Needed: 150 seals a year for the deck of an outdoor robot that is hosed down (IP66). Two flat lids meet at a seam and screw down on one flat flange.

Datum: the middle of the seam, x across, y rearward, in mm.

- Flange: x ±220, y -426 to 440, corners of 10 radius
- Openings: x ±185, y -393 to -15 and 15 to 411, corners of 8 radius
- M6 screws: at x ±210, y -416, 430 and every 75 from -375 to 375; at x 0, ±70 and ±140, y -416, 0 and 430
- The five screws between the openings end in closed cap nuts, welded under the flange; all others stand outside the hull's walls
- Round each screw, a steel ring 12 across and 2 high sets the gap between flange and lids
- The rings must stay in place while the lids are laid on
- Lids come off for service

Water can enter at the outer edge and through the seam, so the seal has to run round both openings. I make it one closed frame with a 30 mm bar under the seam. It has no joints to leak. Water that runs from the seam down its five inner screws stops in their closed nuts.

Closed-cell EPDM foam suits rain and hosing, and follows a welded flange that is not perfectly flat. The sheet is 3 mm thick; the 2 mm rings stop it at one third squeeze, however hard the screws are tightened.

All 41 holes are 11.6 mm, slightly under the rings' 12 mm, so the foam grips them during assembly. Inside the holes an unbroken band remains: 19 mm along the sides, 13 mm at the narrower rear and 9 mm on each side of the seam's screws. The outline and holes are cut flat from sheet.

The part in build123d (millimetres):

```python
"""Lid gasket. The middle of the seam lies at x = 0, y = 187, and the underside at z = 0."""

from build123d import *

GASKET_T = 3
LIMITER_D = 12
LIMITER_GRIP = 0.4
LID_HALF = 220
LID_FRONT = -239
LID_SEAM = 187
LID_REAR = 627
LID_CORNER = 10
HATCH_HALF, HATCH_FRONT, HATCH_REAR, CROSSBAR_W, HATCH_CORNER = 185, -206, 598, 30, 8
LID_SCREW_INSET, LID_PITCH_ALONG, LID_PITCH_ACROSS = 10, 75, 70
LID_SCREW_X = LID_HALF - LID_SCREW_INSET
LID_ENDS = [LID_FRONT + LID_SCREW_INSET, LID_REAR - LID_SCREW_INSET]
RIM_SCREWS = ([(s * LID_SCREW_X, y) for s in (-1, 1) for y in LID_ENDS + [LID_SEAM + k * LID_PITCH_ALONG for k in range(-5, 6)]]
              + [(k * LID_PITCH_ACROSS, y) for y in LID_ENDS for k in range(-2, 3)])
SEAM_SCREWS = [(k * LID_PITCH_ACROSS, LID_SEAM) for k in range(-2, 3)]


def rim_frame():
    """The deck's outline with its two hatches."""
    with BuildSketch(mode=Mode.PRIVATE) as frame:
        with Locations((0, (LID_FRONT + LID_REAR) / 2)):
            RectangleRounded(2 * LID_HALF, LID_REAR - LID_FRONT, LID_CORNER)
        for front, rear in ((HATCH_FRONT, LID_SEAM - CROSSBAR_W / 2), (LID_SEAM + CROSSBAR_W / 2, HATCH_REAR)):
            with Locations((0, (front + rear) / 2)):
                RectangleRounded(2 * HATCH_HALF, rear - front, HATCH_CORNER, mode=Mode.SUBTRACT)
    return frame.sketch


with BuildPart() as gasket:
    extrude(rim_frame(), amount=GASKET_T)
    with Locations(*RIM_SCREWS, *SEAM_SCREWS):
        Hole((LIMITER_D - LIMITER_GRIP) / 2)

result = gasket.part
```
